We need the base of a small indoor driving toy that folds between truck and robot; it carries everything else and shows as the robot's clawed feet. From the ground under the rear axle (x rearward, z up), it takes 2.5 mm wheel pins at z 20 for 40 by 14 mm wheels centred on y ±43.5; at x −86 a 5.5 mm bush, bearing at z 18.4, over a turret 37.2 wide and 20.6 high; at z 22.5 a gearbox with 4.4 mm spigots at x −94 and −74.5 and screws at (−45, ±17.3), shins screwed at (−70, ±26.5) and with a 2.6 mm hole for a peg at (−110, 0), a switch at (−46, 35) and a board at (−46, −35.5); body screws at (−77, ±38, 49) and (10, ±19.4, 72); and three AA cells behind a screwed door, with a 28 mm speaker above. A child may press 70 N on the body; 100,000 a year.

Turret, gearbox and rear axle must stay in line, so one ABS injection moulding locates all three. Walls are about 1.5 mm, and the floor lies at z 17 to 18.5.

The turret hangs in a domed well. Its ring, 42.8 mm across, comes down to 3.2 mm above the ground, and ribs tie the well to the cell bay and the front screw towers. The towers and feet are hollow from below, which avoids thick lumps that would sink. Behind x −99 the ring is carried straight up to the floor. If the well leaned in there as it does in front, the wall at z 17 would be 21.5 − 18.1 = 3.4 mm thick, over twice the rest, and would sink. So behind x −98 the well goes up 39.2 mm across to z 17, and only then steps in, which leaves 1.9 mm where the ring stands free and 1.8 mm behind the plinth's front. Beside the plinth's two pockets ("core" in the program), inner edges that strayed to 22.6 mm from the turret's axis would leave 22.6 − 19.6 = 3.0 mm, so they follow the ring, at most 21.8 mm from the axis, which leaves no more than 2.2 mm.

The bay is 56 by 45.4 mm inside, with the cells side by side at 15 mm pitch. At each plus end two ribs stand 6 mm apart; only the cell's pip passes between them, so a reversed cell makes no contact.

The axle holes are blind and stop the pins when pressed. With 70 N on one wheel, the 6 mm boss sees 70 × 7.8/21 = 26 MPa at the wheel-well wall, before counting the gusset under it.

The model, in FreeCAD:

```python
"""Chassis."""

import math
import FreeCAD as App
import Part
from FreeCAD import Vector

WALL = 1.5
DRAFT = 0.7
PILOT = 1.8
CLEAR = 2.6
BOSS = 4.4
EAR = 1.4
PIN_PRESS = 2.46
PEG = 2.4
SPIGOT_PLAY = 0.13
LEAD_IN = 0.3
REAR_AXLE = (0, 20)
WELL_Y, AXLE_BOSS_Y, WHEEL_PIN_Y = 34.2, 40, 46.5
WHEEL_PIN = 13
FLOOR = 17
DECK = 22.5
BUMPER_TOP = 31
SHIN_Y = 22.5
TURRET_X, RING_D, RING_Z, SOLE = -86, 42.8, 3.2, 9
PLINTH_X, TAIL_CHAMFER, ARCH_CHAMFER = (-99.9, -86.6), [(29, FLOOR), (53, 29), (53, 15), (29, 15)], [(22, 20.5), (27, FLOOR), (21.5, FLOOR)]
FOOT_Y, FOOT_HALF, TOE_X, SPUR_X = 22.8, 8.2, -122, -107.5
FLANK_Y = 25.9
FRONT_TOWER, REAR_TOWER = (-77, 38, 49), (10, 19.4, 72)  # x, y, top
SHIN_SCREW, GEARBOX_SCREW, SHIN_POST = (-70, 26.5), (-45, 17.3), (-110, 0)
BAY_X, BAY_LENGTH, BAY_Y, BAY_TOP = -1.5, 56, 22.7, 33.7
CELL_PITCH = 15
CELL_LENGTH = 50.3
CONTACT_Z = 37.5
CONTACT_SCREW = 7.5
CONTACT_T = 0.3
PIP_GAP, PIP_RECESS, CELL_FLOAT = 6, 0.7, 0.7
DOOR_SCREW, DOOR_SEAT, DOOR_HOOK_Y = (32.5, 0), 17.9, 12
DOOR_THREAD = 2.5
INSERT_D = 3.5
INSERT_L = 4
SPEAKER_Z, SPEAKER_SCREW_Y, SPEAKER_TURN = 39, 16.4, 45
SWITCH_AT = (-46, 35)
SWITCH_HOLES = 15
SWITCH_SCREW = 2
BOARD_AT = (-46, -35.5)
BOARD_HOLES = 30
MAIN_PLUG_Y = 7.2
MODULE = 0.5
PINION_TEETH = 10
SHAFT_TEETH = 36
CROWN_X = TURRET_X + MODULE * (SHAFT_TEETH + PINION_TEETH) / 2
SPIGOTS = (CROWN_X, -94)
SPIGOT_D = 4.4
BUSH_Z = 18.4  # the face on which the turret bears
FLANGED_BUSH_OD = 5.5  # housing bore
FLANGED_BUSH_T = 0.75  # flange thickness


def spot(axis, p, level):
    return Vector(*{"x": (level, p.real, p.imag), "y": (p.real, level, p.imag), "z": (p.real, p.imag, level)}[axis])


def loop(axis, outline, level, inset=0.0):
    """An outline as a wire across the axis, drawn in by inset."""
    points = [complex(*p[:2]) for p in outline]
    sense = math.copysign(1, sum((a.conjugate() * b).imag for a, b in zip(points, points[1:] + points[:1])))
    corners = []
    for k, p in enumerate(points):
        u, v = (d / abs(d) for d in (p - points[k - 1], points[(k + 1) % len(points)] - p))
        bend = math.atan2((v / u).imag, (v / u).real)
        p += inset * sense * 1j * (u + v) / (1 + math.cos(bend))
        if len(outline[k]) > 2:
            r = max(outline[k][2] - inset * sense * math.copysign(1, bend), 0.2)
            reach = r * math.tan(abs(bend) / 2)
            corners.append([p - u * reach, p + (v - u) / abs(v - u) * (r / math.cos(bend / 2) - r), p + v * reach])
        else:
            corners.append([p])
    edges = []
    for here, following in zip(corners, corners[1:] + corners[:1]):
        if len(here) == 3:
            edges.append(Part.Arc(*(spot(axis, p, level) for p in here)).toShape())
        edges.append(Part.LineSegment(spot(axis, here[-1], level), spot(axis, following[0], level)).toShape())
    return Part.Wire(edges)


def lofted(axis, *sections):
    """A solid through sections (level, outline) or (level, outline, inset)."""
    return Part.makeLoft([loop(axis, outline, level, *inset) for level, outline, *inset in sections], True, True)


def lean(length, angle=DRAFT):
    return abs(length) * math.tan(math.radians(angle))


def prism(axis, outline, a, b, draft=0.0, inset=0.0, bevel=0.0):
    """An outline drawn from a to b along the axis; draft (degrees) or bevel (mm) narrows it toward b."""
    if not draft and not bevel:
        return Part.Face(loop(axis, outline, a, inset)).extrude(spot(axis, 0j, b - a))
    return lofted(axis, (a, outline, inset), (b, outline, inset + bevel + lean(b - a, draft)))


def turned(axis, at, profile):
    """A profile of (radius, level) revolved about the axis through at."""
    centre = complex(*at[:2])
    points = [spot(axis, centre + r, level) for r, level in profile]
    section = Part.Face(Part.makePolygon(points + points[:1]))
    return section.revolve(spot(axis, centre, 0), spot(axis, 0j, 1), 360)


def rod(axis, at, d, a, b, draft=0.0, bevel=0.0):
    """A cylinder of diameter d at a; draft or bevel narrows it toward b."""
    return turned(axis, at, [(0, a), (d / 2, a), (d / 2 - bevel - lean(b - a, draft), b), (0, b)])


def boss(axis, at, tip, root, d=BOSS):
    return rod(axis, at, d, tip, root, -0.7)


def pilot(axis, at, mouth, floor, d=PILOT):
    """The drafted hole for a thread-forming screw."""
    return rod(axis, at, d + lean(floor - mouth), mouth, floor, DRAFT)


def bore(axis, at, d, mouth, floor, lead=LEAD_IN, draft=0.0):
    """A hole with a lead-in at its mouth."""
    r, inward = d / 2, math.copysign(1, floor - mouth)
    return turned(axis, at, [(0, mouth - 0.2 * inward), (r + lead, mouth - 0.2 * inward), (r + lead, mouth), (r, mouth + lead * inward), (r - lean(floor - mouth, draft), floor), (0, floor)])


def rect(u0, u1, v0, v1, r=0):
    return [(u, v, r) if r else (u, v) for u, v in ((u0, v0), (u1, v0), (u1, v1), (u0, v1))]


def slab(x0, x1, y0, y1, z0, z1):
    return prism("z", rect(x0, x1, y0, y1), z0, z1)


def pair(centre, pitch):
    return [(centre[0] + s * pitch / 2, centre[1]) for s in (1, -1)]


def plan(half):
    """A whole outline in (x, y) from its right half."""
    return half + [(p[0], -p[1], *p[2:]) for p in half[::-1] if p[1]]


def bar(a, b, width):
    """The outline of a round-ended bar between two eyes."""
    a, b = complex(*a), complex(*b)
    u = (b - a) / abs(b - a) * width / 2
    return [(p.real, p.imag, width / 2 - 0.05) for p in (a - u - 1j * u, b + u - 1j * u, b + u + 1j * u, a - u + 1j * u)]


def plate(outline, y0, y1, z_thick, z_thin):
    """An upright wall with its outline in (x, z), drafted on both faces from z_thick to z_thin."""
    return common(prism("y", outline, y0 - 1, y1 + 1), prism("z", rect(-300, 300, y0, y1), z_thick, z_thin, DRAFT))


def rounded(solid, r):
    """A box with its top and upright edges rounded off."""
    return solid.makeFillet(r, [edge for edge in solid.Edges if edge.BoundBox.ZMax > solid.BoundBox.ZMax - 0.1])


def solids(shapes):
    return [s for shape in shapes for s in (solids(shape) if isinstance(shape, list) else shape.Solids)]


def common(a, b):
    return a.common(b)


def both(*shapes):
    """The features and their mirror images on the left side."""
    return [s for shape in solids(shapes) for s in (shape, shape.mirror(Vector(0, 0, 0), Vector(0, 1, 0)))]


def join(*shapes):
    first, *others = solids(shapes)
    return first.multiFuse(others).removeSplitter()


def cut(body, *shapes):
    return body.cut(solids(shapes)).removeSplitter()


def foot(inset=0.0):
    """The right claw foot: a broad body that ends in two low claws, and the ridge of instep and middle toe."""
    def piece(half_plan, side):
        outline = [(x, FOOT_Y + y) for x, y in plan(half_plan)]
        return common(prism("z", outline, SOLE - (inset > 0), 23, 2, inset), prism("y", [(-90, 0), *side, (-126, side[-1][1]), (-126, 0)], 10, 35, inset=inset))
    heel = PLINTH_X[0] + 1.1
    return [piece([(-120, 5), (-112.8, FOOT_HALF), (heel, FOOT_HALF)], [(-90, 18.4), (-102, 18.4), (-107.5, 15.6), (-112.3, 15.3), (-114, 13), (-121, 11.2)]),
            piece([(TOE_X, 2.8), (-115, 3.3), (heel - 0.1, 4.8)], [(-90, 21.3), (-102, 21.3), (-107, 18.8), (-112.5, 17), (-116.3, 16.5), (TOE_X - 0.5, 12.3)])]


def under_floor():
    """The room under the floor, behind the plinth's leaning heel."""
    heel = PLINTH_X[1]
    return prism("y", [(heel - lean(FLOOR, 5), 0), (heel, FLOOR), (80, FLOOR), (80, 0)], -80, 80)


def tower(at, base, hollow=False):
    """A hollow pillar that carries a body screw."""
    return rod("z", at, 5.1, at[2] - WALL, base - 1, -0.8) if hollow else rod("z", at, 7.9, at[2], base, -0.8)


def bay_ends(*shapes):
    """Features at the front of the cell bay, and the same turned to its rear."""
    return [s for shape in solids(shapes) for s in (shape, shape.rotated(Vector(BAY_X, 0, 0), Vector(0, 0, 1), 180))]


def bay(inset=0.0):
    """The room for the cells, or with a negative inset its outside."""
    return prism("z", rect(BAY_X - BAY_LENGTH / 2, BAY_X + BAY_LENGTH / 2, -BAY_Y, BAY_Y), FLOOR - (inset >= 0), BAY_TOP - WALL - inset, DRAFT, inset)


def cell_places():
    """The middle of each cell, with its plus end toward -x, or toward +x for the one between the others."""
    return [App.Placement(Vector(BAY_X, k * CELL_PITCH, 0), App.Rotation(Vector(0, 0, 1), a)) for k, a in ((1, 0), (0, 180), (-1, 0))]


def cell_seat():
    """About the middle of a cell: two ribs that only its pip passes, a backing for the plus tab, and two stops beside the minus leaf."""
    wall, end = BAY_LENGTH / 2 + 0.5, CELL_LENGTH / 2
    rib = lambda x0, x1, y0, y1, foot=20: prism("z", rect(x0, x1, y0, y1), BAY_TOP - WALL + 0.3, foot, 0.6)
    cheeks = [rib(*x, PIP_GAP / 2, PIP_GAP / 2 + 1.4) for x in ((-wall, PIP_RECESS + 0.1 - end), (end + CELL_FLOAT - 0.1, wall))]
    return [*both(cheeks), rib(-wall, -end - CONTACT_T, -1, 1, 23)]


def cell_marks():
    """A cell's outline between plus and minus, sunk in the bay's ceiling."""
    outlines = [rect(-8, 8, -3, 3), rect(-9.5, -7, -1.2, 1.2), rect(-14.6, -10.6, -0.5, 0.5), rect(-13.1, -12.1, -2, 2), rect(15.5, 16.5, -2, 2)]
    return [prism("z", outline, BAY_TOP - WALL - 0.5, BAY_TOP - WALL + 0.3) for outline in outlines]


def leaf_slots():
    """The ways for a cell's plus tab and minus leaf through the bay's ceiling."""
    end, half = CELL_LENGTH / 2, PIP_GAP / 2 - 0.1
    return [slab(x0, x1, -half, half, BAY_TOP - WALL - 1, BAY_TOP + 1) for x0, x1 in ((-end - CONTACT_T - 0.1, 1.4 - end), (end - 1.5, BAY_LENGTH / 2 - 0.3))]


def axle_hole(axle):
    """Blind, so that a wheel pin stops on its floor."""
    return bore("y", axle, PIN_PRESS, AXLE_BOSS_Y, WHEEL_PIN_Y - WHEEL_PIN)


turret, wall_x, floor_top, (toe_x, heel_x) = (TURRET_X, 0), BAY_X - BAY_LENGTH / 2, FLOOR + WALL, PLINTH_X
floor = plan([(heel_x, 41.5), (heel_x + 1.6, 43.1), (-64.5, 43.1), (-64.5, 46.6), (-40, 46.6), (-26, 41), (-24, 35.6), (27, 35.6)])
plinth = plan([(toe_x, FLANK_Y - 2), (toe_x + 2.3, FLANK_Y), (-74.5, FLANK_Y), (-72, SHIN_Y), (-66, SHIN_Y)])
bumper = plan([(26.5, WELL_Y), (22.5, WELL_Y), (22.5, 49), (39, 49, 2.5), (40.7, 36, 20)])
bush_seat, bush_bore = BUSH_Z + FLANGED_BUSH_T, FLANGED_BUSH_OD / 2 - 0.02
contact_bosses = [(wall_x + CONTACT_SCREW, y) for y in (CELL_PITCH, -CELL_PITCH / 2)]
low_bosses = [(x, s * y) for x, y in (SHIN_SCREW, GEARBOX_SCREW) for s in (1, -1)]
low_bosses += pair(BOARD_AT, BOARD_HOLES)
switch_bosses = pair(SWITCH_AT, SWITCH_HOLES)

# the plinth under the shins, the floor, and the turret's ring and dome
chassis = prism("z", plinth, SOLE, DECK, DRAFT)
chassis = cut(chassis, under_floor(), prism("z", [(-60 if x > -70 else x, y) for x, y in plinth], DECK + 1, floor_top, DRAFT, WALL))
chassis = join(chassis, prism("z", floor, FLOOR, floor_top), rod("z", turret, RING_D, SOLE, RING_Z, 1), rod("z", turret, RING_D, SOLE, 13, 1),
               turned("z", turret, [(0, 12), (20.9, 12), (18.3, DECK), (0, DECK)]))
chassis = join(chassis, common(rod("z", turret, RING_D, SOLE, FLOOR + 0.5, -1), slab(toe_x + 1, 0, -30, 30, 0, 30)))
chassis = join(chassis, rod("z", SHIN_POST, 5.9, SOLE, DECK, DRAFT), rod("z", SHIN_POST, PEG, DECK, DECK + WALL), prism("z", rect(SHIN_POST[0], toe_x, -1.2, 1.2), SOLE, DECK, DRAFT))
# claw feet with their armour and spurs
chassis = join(chassis, both(foot()))
ribs = [prism("y", [(-101, 19), (-102.4, 21.6), (-107, 19.4), (-112, 17.7), (-112, 15)], FOOT_Y + y - 0.6, FOOT_Y + y + 0.6) for y in (-2.6, 2.6)]
chassis = join(chassis, both(ribs, lofted("z", (11.5, rect(-116.1, -112.3, FOOT_Y - 4, FOOT_Y + 4)), (17, rect(-115.8, -112.6, FOOT_Y - 3.8, FOOT_Y + 3.8)), (17.7, rect(-115.1, -113.2, FOOT_Y - 3.2, FOOT_Y + 3.2))),
                             [prism("z", rect(-113, -109.8, FOOT_Y + y - 1.7, FOOT_Y + y + 1.7), SOLE, 16.2, 3) for y in (-6.9, 6.9)]))
spur = prism("x", [(28.5, 17.3), (33.6, 16.6, 1.8), (34, SOLE), (33.8, 5.2, 1.8), (29.7, 5.2, 1.8), (29.5, SOLE)], SPUR_X - 2, SPUR_X + 2)
chassis = join(chassis, both(common(spur, lofted("z", *((z, rect(SPUR_X - 1, SPUR_X + 1, 25, 36), lean(z - SOLE, 1)) for z in (4, SOLE, 19))))))
core = [(-98.4, 17.7, 0.5), (-98.4, 23.2), (-97, 24.4), (-88.8, 24.4, 0.5), (-88.8, 21.5, 0.5), (-93.8, 20.2)]  # its inner edge follows the ring
chassis = cut(chassis, both(foot(WALL), prism("z", core, SOLE - 1, FLOOR, DRAFT)), rod("z", SHIN_POST, 3, SOLE - 1, DECK - WALL, 1))
# rear bumper, cell bay, wheel wells
chassis = join(chassis, prism("z", bumper, FLOOR, BUMPER_TOP, 1), bay(-WALL))
chassis = join(chassis, both(plate([(-24.2, FLOOR), (24.2, FLOOR), (23.9, BUMPER_TOP), (14, 43), (-14, 43), (-23.9, BUMPER_TOP)], WELL_Y - 0.3, 35.7, FLOOR, 43)))
chassis = join(chassis, both(rod("y", REAR_AXLE, 6, WELL_Y - WALL, AXLE_BOSS_Y), slab(-3, 3, WELL_Y - WALL, AXLE_BOSS_Y, FLOOR, REAR_AXLE[1])))
chassis = join(chassis, both(tower(FRONT_TOWER, FLOOR), tower(REAR_TOWER, BAY_TOP - 1)))
chassis = join(chassis, both(plate([(-30, FLOOR), (-30, 32.5), (-65.5, 26), (-67, DECK - 0.3), (-74, DECK - 0.3), (-74, FLOOR)], BAY_Y + 0.2, 24.7, FLOOR, 33)))  # ribs from the cell bay to the turret
chassis = join(chassis, both([prism("z", rect(x - 0.8, x + 0.8, 15, y), FLOOR + 0.5, DECK - 0.3, DRAFT) for x, y in ((FRONT_TOWER[0], FRONT_TOWER[1]), (heel_x + 1.4, 41.5))],
                             common(prism("x", [(FLANK_Y + 0.4, 20), (FLANK_Y + 0.4, 25), (FRONT_TOWER[1], 32), (FRONT_TOWER[1], 20)], -90, -70),
                                    prism("z", rect(FRONT_TOWER[0] - 0.75, FRONT_TOWER[0] + 0.75, 20, 40), 20, 33, DRAFT))))  # and from the front towers to the turret
chassis = cut(chassis, prism("z", bumper, FLOOR - 1, BUMPER_TOP - WALL, 1, WALL), rounded(bay(), WALL / 2))
chassis = cut(chassis, prism("y", TAIL_CHAMFER, -50, 50), both(prism("y", ARCH_CHAMFER, 36, 50)))
well = turned("z", turret, [(0, 2), (19.9, 2), (19.7, 11), (17, DECK - WALL), (4.4, DECK - WALL), (4.3, bush_seat), (bush_bore, bush_seat), (bush_bore, DECK + 1), (0, DECK + 1)])
chassis = cut(chassis, well.makeFillet(WALL / 2, [e for e in well.Edges if isinstance(e.Curve, Part.Circle) and abs(e.Curve.Radius - 17) < 0.1]))
# where the ring is carried up to the floor, the well goes up with it, so that no thick lump is left
chassis = cut(chassis, common(rod("z", turret, 39.4, SOLE, FLOOR, DRAFT), prism("z", rect(toe_x + 1.8, 0, -30, 30), SOLE - 1, FLOOR + 1, DRAFT)))
chassis = cut(chassis, both(tower(FRONT_TOWER, FLOOR, True), tower(REAR_TOWER, BAY_TOP - WALL, True)))
# seats for the speaker, contacts, gearbox, switch and board
chassis = join(chassis, both(prism("z", rect(-16, 13, CELL_PITCH / 2 - 0.65, CELL_PITCH / 2 + 0.65), BAY_TOP - 1, 28.3, 1)))
chassis = join(chassis, turned("z", (BAY_X, 0), [(12.6, 33), (15.5, 33), (15.3, SPEAKER_Z), (14.15, SPEAKER_Z), (14.15, SPEAKER_Z - 1.1), (12.8, SPEAKER_Z - 1.1)]))
chassis = join(chassis, both(boss("z", (BAY_X, SPEAKER_SCREW_Y), SPEAKER_Z, 33)), bay_ends([boss("z", p, CONTACT_Z, 33) for p in contact_bosses]))
chassis = join(chassis, [boss("z", p, DECK, floor_top - 0.5) for p in low_bosses + switch_bosses], boss("z", DOOR_SCREW, DOOR_SEAT + EAR, BUMPER_TOP - 1, INSERT_D + 3))
chassis = join(chassis, boss("z", (BOARD_AT[0], BOARD_AT[1] + MAIN_PLUG_Y - 3), DECK, floor_top - 0.5, 2))
chassis = cut(chassis, prism("z", rect(-17, -11, -3, 3), SPEAKER_Z + 1, BAY_TOP, 2).rotated(Vector(0, 0, 0), Vector(0, 0, 1), SPEAKER_TURN).translated(Vector(BAY_X, 0, 0)))
chassis = join(chassis, [rib.transformed(p.toMatrix()) for p in cell_places() for rib in cell_seat()])
chassis = cut(chassis, [tool.transformed(p.toMatrix()) for p in cell_places() for tool in leaf_slots() + cell_marks()], bay_ends([pilot("z", p, CONTACT_Z + 1, 32) for p in contact_bosses]))
chassis = cut(chassis, bore("z", DOOR_SCREW, INSERT_D, DOOR_SEAT + EAR, DOOR_SEAT + EAR + INSERT_L, 0.15), rod("z", DOOR_SCREW, DOOR_THREAD + 0.4, 22, 28, 1),
              [bore("z", (x, 0), SPIGOT_D + SPIGOT_PLAY, DECK, DECK - 2) for x in SPIGOTS])
chassis = cut(chassis, both([prism("z", bar((x, 27), (x, 31), 1.6), FLOOR - 1, floor_top + 1) for x in range(-20, 21, 4)]))  # sound holes
chassis = cut(chassis, [pilot("z", p, DECK + 1, FLOOR - 1) for p in low_bosses], both(pilot("z", (BAY_X, SPEAKER_SCREW_Y), SPEAKER_Z + 1, BAY_TOP - 0.1)))
chassis = cut(chassis, [pilot("z", p, DECK + 1, FLOOR - 1, SWITCH_SCREW - 0.45) for p in switch_bosses])
chassis = cut(chassis, both([rod("z", t, CLEAR, t[2] - 2, t[2] + 1) for t in (FRONT_TOWER, REAR_TOWER)], axle_hole(REAR_AXLE)))
chassis = cut(chassis, prism("z", rect(SWITCH_AT[0] - 3.6, SWITCH_AT[0] + 3.6, SWITCH_AT[1] - 2, SWITCH_AT[1] + 2, 0.6), 16, 19))
chassis = cut(chassis, both(slab(-35.3, -31.3, DOOR_HOOK_Y - 3.3, DOOR_HOOK_Y + 3.3, 16, 19)))

result = chassis
Part.show(result)
```
